This gear steers a truck's drive wheel. It joins a slewing ring above to a wheel gearbox below. All positions are from the steering axis.

- Ring: inner race bore 160, twelve M10 threads on a 184 circle, first at 15°. The fixed outer race begins at 228 diameter and must not be touched.
- Gearbox: flat flange, 95 mm spigot 6 high, six M10 screws from below on a 250 circle at 60, 110, 155, 205, 250 and 300°.
- A motor above centres on a 95 mm spigot, 4 long.
- Pinion: module 3, 22 teeth, centre 198 mm away. Its teeth span from 2 below the gearbox's face to 28 above. The ratio is 5:1.
- Peak steering torque 400 N m; wheel load up to 20 kN.
- 60 a year.

With module 3 and a 5:1 ratio the disc has 110 teeth, on a 330 mm pitch circle. The peak torque puts 400 / 0.165 = 2.4 kN on the teeth. Over a 25 mm face that is about 2,420 / (25 x 3 x 0.45) = 72 MPa at the root, so C45 is enough. A plasma-cut ring is turned, then hobbed.

Only a 210 mm land, 2 mm proud, touches the ring's face, which keeps the teeth clear of the fixed race. A 159.95 mm pilot, 3 high, centres the disc in the ring. One 95 mm bore centres both motor and gearbox.

Twelve M10 screws go up into the ring. Their counterbores are 11 deep, so the 10 mm heads sink below the face and the gearbox sits flat. Its six screws have threads in the disc itself. The wheel load passes straight up through solid steel.

The part in CadQuery (millimetres):

```python
"""Gear disc."""

import math
import cadquery as cq

CLEARANCE = {3: 3.4, 4: 4.5, 5: 5.5, 6: 6.6, 8: 9, 10: 11, 12: 13.5, 16: 17.5}
LEAD_IN = 1
GEARBOX_PCD, GEARBOX_ANGLES = 250, (60, 110, 155, 205, 250, 300)
MODULE = 3
DISC_TEETH = 110
BACKLASH = 0.15
DISC_H, DISC_FACE, DISC_LAND, DISC_BORE, DISC_PILOT = 27, 25, 210, 95, 3
DISC_SINK = (17.5, 11)  # counterbores for M10
RING_BORE = 160
RING_INNER_PCD = 184
RING_SCREWS = 12
DOWEL_PLAY = 0.05


def circle_of(pcd, angles, centre=(0, 0)):
    return [(centre[0] + pcd / 2 * math.cos(math.radians(a)), centre[1] + pcd / 2 * math.sin(math.radians(a))) for a in angles]


def gear_outline(teeth):
    """Involute teeth of 20 degrees, the first on +x."""
    pitch = MODULE * teeth / 2
    base, root, tip = pitch * math.cos(math.radians(20)), pitch - 1.25 * MODULE, pitch + MODULE
    involute = lambda r: math.tan(math.acos(base / r)) - math.acos(base / r)
    half = lambda r: (math.pi * MODULE / 2 - BACKLASH) / (2 * pitch) + involute(pitch) - involute(r)
    polar = lambda r, a: (r * math.cos(a), r * math.sin(a))
    step = 2 * math.pi / teeth
    middle = (2 * root + tip) / 3 + 0.4
    outline = cq.Workplane("XY").moveTo(*polar(root, -half(root)))
    for a in (k * step for k in range(teeth)):
        outline = (
            outline.threePointArc(polar(middle, a - half(middle)), polar(tip, a - half(tip)))
            .threePointArc(polar(tip, a), polar(tip, a + half(tip)))
            .threePointArc(polar(middle, a + half(middle)), polar(root, a + half(root)))
            .threePointArc(polar(root, a + step / 2), polar(root, a + step - half(root)))
        )
    return outline.close()


RING_INNER_HOLES = circle_of(RING_INNER_PCD, range(15, 360, 360 // RING_SCREWS))
GEARBOX_HOLES = circle_of(GEARBOX_PCD, GEARBOX_ANGLES)

disc = (
    gear_outline(DISC_TEETH)
    .extrude(DISC_FACE)
    # only this land touches the slewing ring
    .faces(">Z").workplane(origin=(0, 0, 0))
    .circle(DISC_LAND / 2)
    .extrude(DISC_H - DISC_FACE)
    # centres it in the ring
    .faces(">Z").workplane(origin=(0, 0, 0))
    .circle((RING_BORE - DOWEL_PLAY) / 2)
    .extrude(DISC_PILOT)
    .faces(">Z").edges()
    .chamfer(LEAD_IN / 2)
)

# pilots the motor above and the gearbox below
disc = disc.faces(">Z").workplane(origin=(0, 0, 0)).hole(DISC_BORE)
disc = disc.edges().filter(lambda e: abs(e.Length() - math.pi * DISC_BORE) < 0.01).chamfer(LEAD_IN)

# both hole patterns are symmetric about the x axis, so they can be drilled from below
disc = (
    disc.faces("<Z").workplane(origin=(0, 0, 0))
    .pushPoints(RING_INNER_HOLES)
    .cboreHole(CLEARANCE[10], *DISC_SINK)
    .pushPoints(GEARBOX_HOLES)
    .hole(10)
)

result = disc
```
